Up to 3 W from one of three LEDs must go into still air of 30 °C at most, inside a ventilated cover with air slots in its floor. The sink closes the side of a lamp block; from the middle LED's axis on the block's face, x lengthwise and z up, the 20 mm round LED boards sit at x -26, 0 and 26, each with M2.5 screws 9.5 mm above and below its axis, and must be centred on their lenses. The block has M3 threads at (-40, 11) and (40, -11) and 3 mm pins at (-40, -11) and (40, 7); the cover's wall stands 16.7 mm off the block, only 11 mm is free where x is below -37, and the floor is at z -21.7. Yearly need: 200.

The sink has to shed heat without a fan and also locate the LEDs. It is milled from 6061-T6, because the LED seats and pin holes need the mill anyway, and anodised.

A plate of 88 x 44 x 5 mm carries ten upright fins, 1.5 mm thick and 10.5 mm high, with 5 mm gaps for rising air. The whole is 15.5 mm deep and stays 1.2 mm off the wall. Its surface is about 131 cm²: 3 W / (8 W/m²K x 0.0131 m²) = 29 K above the air, an estimate to be tested.

The fins take only the middle 60 mm. The ends stay flat for screws and pins, and clear the tight corner. The 26 mm LED spacing is four fin pitches of 6.5 mm, so every LED screw hole opens in a gap. Seats of 20.1 mm, 1 mm deep, centre the boards, and 3.03 mm holes fit over the pins.

CAD program (FreeCAD, mm):

```python
"""Heat sink.

The origin is on the face against the block, at the lower edge, 20 mm below the middle LED's axis; y points to the fins.
LAMP_X, BEAM_Z and the lists of screws and dowels count from the whole product's origin; SINK_X and SINK_Z bring them to this one.
"""

import FreeCAD as App
import Part
from FreeCAD import Vector

BEAM_Z = 24
DOWEL_FREE = 3.03
LAMP_X = [132 + 26 * k for k in range(3)]
LED_D = 20
LED_HOLES = 9.5
SINK, SINK_X, SINK_Z, SINK_SCREWS, FIN, FIN_PITCH, FINS = (88, 5, 44), LAMP_X[1], 4, [(118, 35), (198, 13)], (1.5, 10.5), 6.5, 10
SINK_DOWELS, LED_SEAT = [(118, 13), (198, 31)], (LED_D + 0.1, 1)


def holes(points, d, depth):
    """Holes into the face that the XZ plane lies on."""
    return [Part.makeCylinder(d / 2, depth, Vector(x, 0, z), Vector(0, 1, 0)) for x, z in points]


SINK_SEATS, SINK_HOLES, SINK_PINS = [[(x - SINK_X, z - SINK_Z) for x, z in points] for points in ([(x, BEAM_Z) for x in LAMP_X], SINK_SCREWS, SINK_DOWELS)]
SINK_LED_HOLES = [(x, z + s * LED_HOLES) for x, z in SINK_SEATS for s in (1, -1)]

sink = Part.makeBox(*SINK, Vector(-SINK[0] / 2, 0, 0))
fins = []
for k in range(FINS):
    x = (k - (FINS - 1) / 2) * FIN_PITCH
    fins.append(Part.makeBox(*FIN, SINK[2], Vector(x - FIN[0] / 2, SINK[1], 0)))
sink = sink.multiFuse(fins).removeSplitter()

cuts = holes(SINK_LED_HOLES, 2.5, SINK[1])
cuts += holes(SINK_HOLES, 3.4, SINK[1])
# Seats and dowels centre each LED on its collector
cuts += holes(SINK_SEATS, *LED_SEAT)
cuts += holes(SINK_PINS, DOWEL_FREE, SINK[1])
for hole in cuts:
    sink = sink.cut(hole)

result = sink.removeSplitter()
Part.show(result)
```
